- One of a pair of equal gears that carry a small gearmotor's turn to a parallel shaft beside it, 1:1, in a solar panel's slide drive.
- Shaft centres: 23 apart.
- Both shafts: 5 across, with a flat 2 from the centre, over a seat 5 long. In two of a rover's four drives the driven shaft is 4.96 across, with its flat 1.98 from the centre along its whole length.
- Torque 0.22 N m at 700 rpm, in both directions, for about half a minute at a time, a few times a day.
- No lubrication service; some dust; -10 to 70 °C under a sunlit lid.
- Low mass is wanted.
- 400 a year, eight to a rover.

Equal gears on 23 mm centres suit module 1 with 23 teeth, a standard hob. The tooth force is 0.22 N m / 11.5 mm = 19 N. On a face 5 mm wide that bends the tooth root to about 12 MPa, so strength settles nothing and wear does. Aluminium 7075 is light, but bare aluminium that runs dry on its like galls. So both gears are hard-anodised after hobbing, 25 µm thick, with the bore plugged to keep its room for the glue, and their teeth get a film of grease at assembly, once the glue has set. Half of the skin grows outward, which takes 0.05 mm of the pair's 0.2 mm of backlash and leaves 0.15 mm. Wear is still to be tested.

The width fills the shaft's 5 mm seat. Teeth are thinned for a little backlash, so that heat and small errors in the centres can't bind the pair.

The bore is broached to the shaft's D shape with 0.02 mm of room all round for retaining compound, or 0.04 mm on the thinner shaft. The flat carries the torque, and the glue stops rattle when the drive reverses. There is no hub or set screw, for which the short seat has no room. The blank is turned and drilled in one set-up, then broached, and hobbed on an arbor in the finished bore, so that the teeth run true to it.

The model, in CadQuery, with the teeth as hobbed, before the skin grows on them:

```python
"""Gear, as hobbed; then hard-anodised 25 µm thick, with its bore plugged."""

import math
import cadquery as cq

B695 = (5, 13, 4, 7.6)
GEAR_TEETH = 23
GEAR_W = 5
GEAR_PLAY = 0.1  # off each tooth's thickness; hard anodising puts 0.025 back
SHAFT_FLAT = 2
BOND = 0.04


def cos(degrees):
    return math.cos(math.radians(degrees))


def shaft(length, play=0):
    beyond_flat = (
        cq.Workplane("XY")
        .box(B695[0], 2 * B695[0], length, centered=(False, True, False))
        .translate((SHAFT_FLAT + play / 2, 0, 0))
    )
    return cq.Workplane("XY").circle((B695[0] + play) / 2).extrude(length).cut(beyond_flat)


def gear_shape():
    """Involute teeth of module 1 and 20 degrees; a tooth points along x."""
    pitch = GEAR_TEETH / 2
    base, root, tip = pitch * cos(20), pitch - 1.25, pitch + 1

    def involute(a):
        return math.tan(a) - a

    def half(r):
        return (
            (math.pi / 2 - GEAR_PLAY) / GEAR_TEETH
            + involute(math.radians(20))
            - involute(math.acos(min(base / r, 1)))
        )

    def spot(r, a, k):
        angle = 2 * math.pi * k / GEAR_TEETH + a
        return (r * math.cos(angle), r * math.sin(angle))

    foot = half(base) + 0.012
    gear = cq.Workplane("XY").moveTo(*spot(root, foot, -1))
    for k in range(GEAR_TEETH):
        gear = (
            gear.lineTo(*spot(root, -foot, k))
            .lineTo(*spot(base, -half(base), k))
            .threePointArc(spot(pitch, -half(pitch), k), spot(tip, -half(tip), k))
            .lineTo(*spot(tip, half(tip), k))
            .threePointArc(spot(pitch, half(pitch), k), spot(base, half(base), k))
        )
        if k < GEAR_TEETH - 1:
            gear = gear.lineTo(*spot(root, foot, k))
    return gear.close()


result = gear_shape().extrude(GEAR_W).cut(shaft(GEAR_W, BOND))
```
